- Small universal link between a linear actuator and a robot's hand. It must push and pull while the wrist bends up to 45° both ways.
- Lower end: 3 mm hardened pin along x in a fork 6.1 mm wide.
- Upper end: 3 mm hardened pin along y, 5 mm above the first, in a fork 6.1 mm wide. The floor of this fork is 4.6 mm from its pin.
- Both pins are pressed into their forks, so this part turns on them.
- Force: 500 N rated, 1000 N at peak, in both directions.
- Slow swinging motion, no regular greasing.
- 40 a year.

Two pins at right angles, 5 mm apart, fit in one short block. I take a block 6 mm square and 11 mm long, which leaves 0.1 mm of side play in the upper fork. From its lower end to 3 mm above the lower pin it has a foot 12 mm wide along x. The upper corners reach 4.24 mm from the pin, so they turn under the upper fork's floor at 4.6 mm. At 45° the foot's corners come up to (6 - 2) × 0.707 = 2.8 mm, under that floor too.

The block is its own bearing. At peak, with the wrist straight, the upper pin presses on 3 × 6 mm with 1000 / 18 = 56 MPa, and the metal beside its hole carries about the same; the lower pin, in the wider foot, presses with half of that. Phosphor bronze bears that and runs on hardened steel with little grease. No bush would fit: the two holes are only 2 mm apart.

The foot is wide for a wrist bent about y. The block leans with the hand, so at 45° the peak force pushes it sideways with 707 N, 5 mm above the lower pin: 3.5 N m. In a foot 6 mm wide, the ends of the lower hole would see up to 707 / 18 + 6 × 3535 / (3 × 6²) = 236 MPa, four times as much, and would soon wear wide. At 12 mm they see 707 / 36 + 6 × 3535 / (3 × 12²) = 69 MPa, which the bronze bears at a peak.

This foot doesn't fit the hand's 6.1 mm fork. I ask the hand's designer for a fork 12.1 mm wide, with a pin 18 mm long. Its outer cheek then stands 2.5 mm past the edge of the hand's top plate, which must grow under it, with rounded corners for the glove.

Flat bar of 12 × 6 mm already has the right faces for the foot; above it, the block is milled to 6 mm. The bar is sawn to length and milled, then drilled and reamed to 3.03 mm from two sides in one jig, which sets both angle and distance.

The model, in CadQuery:

```python
"""Wrist link. From the palm's pin, which lies along x, up to the clevis's. At the actuator's peak the upper pin bears on it with 56 MPa, and the lower one, with the wrist bent 45 degrees, with up to 69."""

import cadquery as cq

SLIP = 0.03
WRIST_LINK = (6, 5)
WRIST_FOOT = 12  # its width along the palm's pin, which it leans on when the wrist bends
CLEVIS_PIN = (3, 12)

half, rise = WRIST_LINK[0] / 2, WRIST_LINK[1]
bore = CLEVIS_PIN[0] + SLIP

link = (
    cq.Workplane("XY", origin=(0, 0, -half))
    .rect(2 * half, 2 * half)
    .extrude(rise + 2 * half)
    .union(cq.Workplane("XY").box(WRIST_FOOT, 2 * half, 2 * half))
    .cut(cq.Workplane("YZ").circle(bore / 2).extrude(WRIST_FOOT, both=True))
    .cut(cq.Workplane("XZ").center(0, rise).circle(bore / 2).extrude(WRIST_FOOT, both=True))
)

result = link
```
